- Toothed-belt wheel for a robot's wrist drives; two equal wheels per belt, ratio 1:1.
- Belt: HTD 5M, 9 mm wide.
- Shaft: Ø8 mm with a 3 × 3 × 8 mm key, an axial shoulder or spacer ring, and an M3 end screw with a Ø12 × 2 mm washer. The shaft covers 8.5 mm of the seat.
- On one shaft the wheel sits one way round, on the other it is reversed.
- Space along the shaft: 15 mm between a bearing cap and a cover, washer included.
- Peak 0.66 N m, up to 5,500 rpm; dry and enclosed.
- 4 per robot, 1,600 a year.

I choose 20 teeth: the pitch circle is 31.8 mm and the belt pulls with only 0.66 / 0.0159 = 41 N. At that load aluminium is strong enough, and it adds little inertia at 5,500 rpm. The wheel is turned from 6061-T6, and its grooves are milled.

It is 12 mm wide with a single Ø35 flange, 1 mm thick. Because the second wheel of a belt is reversed, its flange guards the other edge, so each belt is held on both sides with half the flanges. The belt then has 0.5 mm to each flange.

Both ends have a Ø14 recess 1.5 mm deep round a bore 9 mm long. Either end can therefore face the screw, and the washer sits partly sunk.

CAD program (CadQuery, mm):

```python
"""Pulley. One flange: the two pulleys of a belt face each other's way, and guide both its edges."""

from math import sqrt
import cadquery as cq

SMALL_KEY = (3, 1.4)  # DIN 6885; width, and depth in the hub
WHEEL_BORE, WHEEL_HUB, WHEEL_RECESS = 8, 9, 14
PULLEY_W = 12
PULLEY_FLANGE = (35, 1)
PULLEY_SINK = (PULLEY_W - WHEEL_HUB) / 2
PULLEY_TEETH, PULLEY_D, PULLEY_GROOVE, PULLEY_TIP_R = 20, 30.7, (3.2, 2.1), 0.45  # HTD 5M; groove width and depth
SMALL_EDGE = 0.3


def tooth_tip():
    """Where the tip radius leaves the pulley's outside, its middle, and where it runs into the groove that lies on +x."""
    width, depth = PULLEY_GROOVE
    groove = cq.Vector(PULLEY_D / 2 - depth + width / 2, 0)
    reach, apart = PULLEY_D / 2 - PULLEY_TIP_R, width / 2 + PULLEY_TIP_R
    x = (reach**2 - apart**2 + groove.x**2) / (2 * groove.x)
    centre = cq.Vector(x, sqrt(reach**2 - x**2))
    land = centre * (PULLEY_D / 2 / reach)
    flank = groove + (centre - groove) * (width / 2 / apart)
    middle = centre + ((land - centre) + (flank - centre)).normalized() * PULLEY_TIP_R
    return land, middle, flank


flange_r, flange_h = PULLEY_FLANGE[0] / 2, PULLEY_FLANGE[1]
outer_r, bore_r, recess_r = PULLEY_D / 2, WHEEL_BORE / 2, WHEEL_RECESS / 2
hub_top = PULLEY_W - PULLEY_SINK

pulley = (
    cq.Workplane("XZ")
    .polyline([
        # flange and toothed rim
        (flange_r - SMALL_EDGE, 0),
        (flange_r, SMALL_EDGE),
        (flange_r, flange_h - SMALL_EDGE),
        (flange_r - SMALL_EDGE, flange_h),
        (outer_r, flange_h),
        (outer_r, PULLEY_W - SMALL_EDGE),
        (outer_r - SMALL_EDGE, PULLEY_W),
        # recesses and bore
        (recess_r + SMALL_EDGE, PULLEY_W),
        (recess_r, PULLEY_W - SMALL_EDGE),
        (recess_r, hub_top),
        (bore_r + SMALL_EDGE, hub_top),
        (bore_r, hub_top - SMALL_EDGE),
        (bore_r, PULLEY_SINK + SMALL_EDGE),
        (bore_r + SMALL_EDGE, PULLEY_SINK),
        (recess_r, PULLEY_SINK),
        (recess_r, SMALL_EDGE),
        (recess_r + SMALL_EDGE, 0),
    ])
    .close()
    .revolve(360, (0, 0), (0, 1))
)

land, middle, flank = tooth_tip()
groove = (
    cq.Workplane("XY", origin=(0, 0, flange_h))
    .moveTo(land.x, land.y)
    .threePointArc((middle.x, middle.y), (flank.x, flank.y))
    .threePointArc((outer_r - PULLEY_GROOVE[1], 0), (flank.x, -flank.y))
    .threePointArc((middle.x, -middle.y), (land.x, -land.y))
    .lineTo(1.1 * land.x, -1.1 * land.y)
    .lineTo(1.1 * land.x, 1.1 * land.y)
    .close()
    .extrude(PULLEY_W)
)
grooves = (
    cq.Workplane("XY")
    .polarArray(0, 0, 360, PULLEY_TEETH)
    .eachpoint(lambda loc: groove.val().moved(loc))
)

key_width, key_way = SMALL_KEY
keyway = (
    cq.Workplane("XY", origin=(0, 0, PULLEY_SINK))
    .box(bore_r + key_way, key_width, WHEEL_HUB, centered=(False, True, False))
)

result = pulley.cut(grooves).cut(keyway)
```
